Four times a year we need the end piece that ties a robot's upper arm tube to a joint housing. Datum: the housing's shoulder, distances toward the tube.

The housing has a spigot 103.93 mm across and 10 mm long, bored to 86, in front of a 116 mm rim. Its end face has ten M4 threads on a 95 mm circle, the first at 18°, and two 5.03 mm dowel holes on the same circle at +72° and -72°. Twenty M3 threads run radially through the spigot's wall, 5.5 mm from the shoulder, and stay empty here. The joint must come apart from the tube's side.

The tube is 86 mm outside. It starts at 14.5 and is bored to 81 mm for 33 mm; it will be bonded on with epoxy, which wants a 0.04 mm gap. Wires pass through the middle.

The peak load is 150 N·m, bending or twisting. Used outdoors.

Socket and spigot must run true to each other, or the arm is crooked, so both are turned from one ring of 6061 hollow bar. Drilling, reaming and anodising follow.

The socket is 104 mm across and its floor 4.5 mm thick. The floor bears on the housing's spigot right under the screws. For that the rim stops 0.3 mm short of the housing's shoulder; if it touched first, the screws would bend the floor.

Metal on metal doesn't seal this joint. Left dry, it lets rain into the 0.3 mm gap, through the 0.035 mm between socket and spigot, and to the wires by the housing's empty M3 threads. Rain also gets down the ten screw holes, which lie outside the tube, to the spigot's end. So the fitter coats the spigot's side and end thinly with a non-setting sealing compound before the flange goes on, and fills the 0.3 mm gap with it all round. The joint still comes apart; it is wiped clean and coated afresh each time it is closed.

Two 5 mm dowels are pressed into the floor and take the twist: 150 / (2 x 0.0475) = 1,580 N each, or 80 N/mm² in shear. At ±72° they aren't opposite each other, so the arm fits one way only.

The other end is a spigot of 80.92 mm, 32 mm long. Bending shears its epoxy with 150,000 / (π x 40.5² x 32) = 0.9 N/mm². Its 74 mm bore saves mass and leaves 3.5 mm of wall.

The part in build123d (millimetres):

```python
"""Upper arm flange."""

import math
from collections import defaultdict
from dataclasses import dataclass
from build123d import *

CLEARANCE = {2.5: 2.9, 3: 3.4, 4: 4.5, 5: 5.5, 6: 6.6, 8: 9, 10: 11}
LEAD_IN = 0.5
BOND = 0.08
UP = (0, 0, 1)
DOWN = (0, 0, -1)
ON_FACE = (Align.CENTER, Align.CENTER, Align.MIN)
CUT = Mode.SUBTRACT


def polar(radius, angle, z=0):
    return (radius * math.cos(math.radians(angle)), radius * math.sin(math.radians(angle)), z)


def angles(count, first=0):
    return [first + 360 * k / count for k in range(count)]


def bolt_circle(diameter, count, z=0, first=0):
    return [polar(diameter / 2, a, z) for a in angles(count, first)]


def facing(at, way):
    """A place at a point, with its z along way."""
    return Location(Plane(at, z_dir=way))


def steps(start, *lands):
    """(radius, z) along a stepped shaft or bore; a land is (diameter, z at which it ends)."""
    points = []
    for diameter, end in lands:
        points += [(diameter / 2, start), (diameter / 2, end)]
        start = end
    return points


def turned(outside, inside, edge=LEAD_IN):
    """Outer and inner contour of a turned piece, z rising, with a lead-in on each square outer corner."""
    loop, sides = [Vector(*p) for p in outside + inside[::-1]], ([], [])
    for k, p in enumerate(loop):
        before, after = p - loop[k - 1], loop[(k + 1) % len(loop)] - p
        size = round(min(edge, 0.3 * before.length, 0.3 * after.length), 1)
        square = size and p.X > 0 and abs(before.dot(after)) < 1e-9 and before.cross(after).Z > 0
        ends = [p - before.normalized() * size, p + after.normalized() * size] if square else [p]
        sides[k >= len(outside)].extend((round(q.X, 4), round(q.Y, 4)) for q in ends)
    return sides[0], sides[1][::-1]


def outline(points, plane=Plane.XY, radius=0):
    """A sketch of a polygon, its corners rounded."""
    with BuildSketch(plane) as sketch:
        with BuildLine():
            Polyline(*points, close=True)
        make_face()
        if radius:
            fillet(sketch.vertices(), radius)
    return sketch.sketch


def half_section(contours):
    return outline(contours[0] + contours[1][::-1], Plane.XZ)


@dataclass(frozen=True)
class Drilled:
    at: tuple
    along: tuple
    d: float
    depth: float
    thread: float = 0
    thread_depth: float = 0
    countersink: float = 0
    reamed: bool = False
    through: bool = True


def plain(d, depth, spots, along=DOWN, **more):
    return [Drilled(p, along, d, depth, **more) for p in spots]


def drill(holes):
    """Cuts a table of holes into the part that is being built."""
    patterns = defaultdict(list)
    for h in holes:
        patterns[h.d, h.depth, h.thread, h.thread_depth, h.countersink, h.reamed].append(facing(h.at, h.along))
    for (d, depth, thread, thread_depth, countersink, reamed), places in patterns.items():
        with Locations(*places):
            Cylinder(d / 2, depth, align=ON_FACE, mode=CUT)
            if thread:
                Cylinder(thread / 2, thread_depth, align=ON_FACE, mode=CUT)
            if reamed:
                with Locations((0, 0, depth)):
                    Cone(d / 2 - 0.1, 0, 0.3 * d, align=ON_FACE, mode=CUT)
            if countersink:
                Cone(countersink / 2, d / 4, countersink / 2 - d / 4, align=ON_FACE, mode=CUT)


SKIRT = 11
SPIGOT = 10
DOWEL_SEAT = 4.5
BEARING_FLANGE_PILOT = 2.5
POST_HEIGHT = 11
BOARD_THICK = 1.6
FRICTION_WASHER = 1
STAR_THICK = 2
WAVE_FITTED = 1.2
POLE_PAIRS = 32
SENSOR_HEIGHT = 0.9
AIR_GAP = 0.4
SENSOR_GAP = SENSOR_HEIGHT + AIR_GAP
RETAINER_THICK = 2
RETAINER_PLAY = 0.7


@dataclass(frozen=True)
class JointSize:
    """Sizes of the joint module that the housing belongs to, in the module's own frame, not this part's. The flange uses only rim, spigot, spigot_bore and dowels."""
    name: str
    body: float  # across the housing
    rim: float  # across each coupling
    output: float  # z of the output face
    shoulder: float  # x of the branch's face
    spigot: float
    spigot_bore: float
    coupling_screws: int
    dowels: tuple  # diameter, and the angle to each side of x
    cap_seat: float  # z of the slanted rim on the axis
    cap_top: float
    cap_edge: float
    cap_screws: tuple  # circle, count, first angle, thread, length
    room: float  # bore under the cap
    gear: tuple  # size, outer ring, circular spline, flexspline cup
    gear_z: tuple  # output face, face of the outer ring, seat
    ring_screws: tuple  # circle, count, thread, length
    spline_screws: tuple
    bearing: tuple  # name, bore, outside, width
    seal: tuple  # shaft, outside, width
    motor: tuple  # stator outside, air gap, rotor bore, length
    shaft: tuple  # wave generator seat, tail, bore
    tube: tuple  # cable tube outside, bore, head
    clutch: tuple  # washers and wave spring across, depth of the shaft's flat, the spring's strip, its newtons as fitted
    clip: tuple  # DIN 471: groove diameter, groove width, outside
    encoder: tuple  # sensor, pole width, distance between the tracks, height of the output ring's hub
    bundle: float  # across the four bus wires
    slot: float  # width of the wire way in the branch
    pin_radius: float
    lead_radius: float
    torque: tuple  # rated, peak, N m

    mouth = property(lambda s: s.output + SKIRT)
    socket_floor = property(lambda s: s.output + SPIGOT + 0.2)
    front_bearing = property(lambda s: s.gear_z[0] - s.bearing[3])
    hub_end = property(lambda s: s.front_bearing - 5.5)
    partition_top = property(lambda s: s.gear_z[2] + s.seal[2] + 1.5)
    stator_z = property(lambda s: s.partition_top + 1.5)
    stator_top = property(lambda s: s.stator_z + s.motor[3])
    rear_bearing = property(lambda s: s.stator_top + 1)
    ledge = property(lambda s: s.rear_bearing + BEARING_FLANGE_PILOT)
    flange_top = property(lambda s: s.rear_bearing + s.bearing[3] + 2)
    star_z = property(lambda s: s.flange_top + FRICTION_WASHER)
    wave_z = property(lambda s: s.star_z + STAR_THICK + FRICTION_WASHER)
    clip_z = property(lambda s: s.wave_z + WAVE_FITTED)
    board_z = property(lambda s: s.flange_top + POST_HEIGHT)
    board_top = property(lambda s: s.board_z + BOARD_THICK)
    shaft_end = property(lambda s: s.board_z - SENSOR_GAP)
    master_track = property(lambda s: POLE_PAIRS * s.encoder[1] / math.pi)
    code_ring = property(lambda s: round(2 * s.master_track + 3))
    hub_top = property(lambda s: s.board_top + SENSOR_GAP + s.encoder[3])
    tube_end = property(lambda s: s.hub_top + RETAINER_PLAY + RETAINER_THICK)
    retainer_top = property(lambda s: s.tube_end + RETAINER_PLAY + RETAINER_THICK)
    first_screw = property(lambda s: 180 / s.coupling_screws * (s is LARGE))
    post_circle = property(lambda s: s.room - 11)
    flange_circle = property(lambda s: s.motor[0] + 8)
    branch_floor = property(lambda s: s.body / 2 - 0.5)
    slot_floor = property(lambda s: s.motor[0] / 2 + 4.5)
    slot_z = property(lambda s: (-s.slot / 2, s.spigot_bore / 2 - 1))


LARGE = JointSize("Large", body=120, rim=116, output=-71, shoulder=65, spigot=104, spigot_bore=86, coupling_screws=20, dowels=(5, 72),
                  cap_seat=50, cap_top=71, cap_edge=10, cap_screws=(111, 4, 45, 3, 16), room=104,
                  gear=(25, 110, 85, 62), gear_z=(-55, -45, -23), ring_screws=(102, 12, 4, 30), spline_screws=(77, 16, 4, 12),
                  bearing=("6806", 30, 42, 7), seal=(35, 45, 5), motor=(85, 52, 38, 27), shaft=(32, 28, 24), tube=(22, 19, 30),
                  clutch=(37, 0.7, 0.6, 260), clip=(26.6, 1.6, 33), encoder=("iC-MU200", 2, 4, 10), bundle=3.6,
                  slot=22, pin_radius=30, lead_radius=38, torque=(108, 150))
TUBE_FLANGE = SPIGOT + DOWEL_SEAT
TUBE_SCREWS = (95, 10)


def dowel_spots(s, z, turn=0):
    """They don't lie opposite each other, so a coupling fits one way only."""
    return [polar((s.spigot + s.spigot_bore) / 4, turn + side * s.dowels[1], z) for side in (-1, 1)]


def gear_spots(screws, z):
    return bolt_circle(screws[0], screws[1], z, 180 / screws[1])


FLANGE_SPIGOT = (81, 74, 32)  # the tube's bore, the spigot's own bore, its length: the peak load of 150 N m, in bending, shears the epoxy with 0.9 N/mm2
FLANGE_END = TUBE_FLANGE + FLANGE_SPIGOT[2]
FLANGE_RELIEF = 0.3  # the flange's rim stands clear of the housing's shoulder, so that its floor bears under the screws; sealing compound fills the gap at fitting
UPPER_ARM_FLANGE = turned(steps(FLANGE_RELIEF, (LARGE.rim, TUBE_FLANGE), (FLANGE_SPIGOT[0] - BOND, FLANGE_END)), steps(FLANGE_RELIEF, (LARGE.spigot, SPIGOT), (FLANGE_SPIGOT[1], FLANGE_END)))
UPPER_FLANGE_DOWELS = plain(LARGE.dowels[0], DOWEL_SEAT, dowel_spots(LARGE, SPIGOT), UP, reamed=True)
UPPER_FLANGE_HOLES = plain(CLEARANCE[4], TUBE_FLANGE - SPIGOT, gear_spots(TUBE_SCREWS, SPIGOT), UP) + UPPER_FLANGE_DOWELS
contours = UPPER_ARM_FLANGE
holes = UPPER_FLANGE_HOLES

with BuildPart() as part:
    revolve(half_section(contours), Axis.Z)
    drill(holes)

result = part.part
```
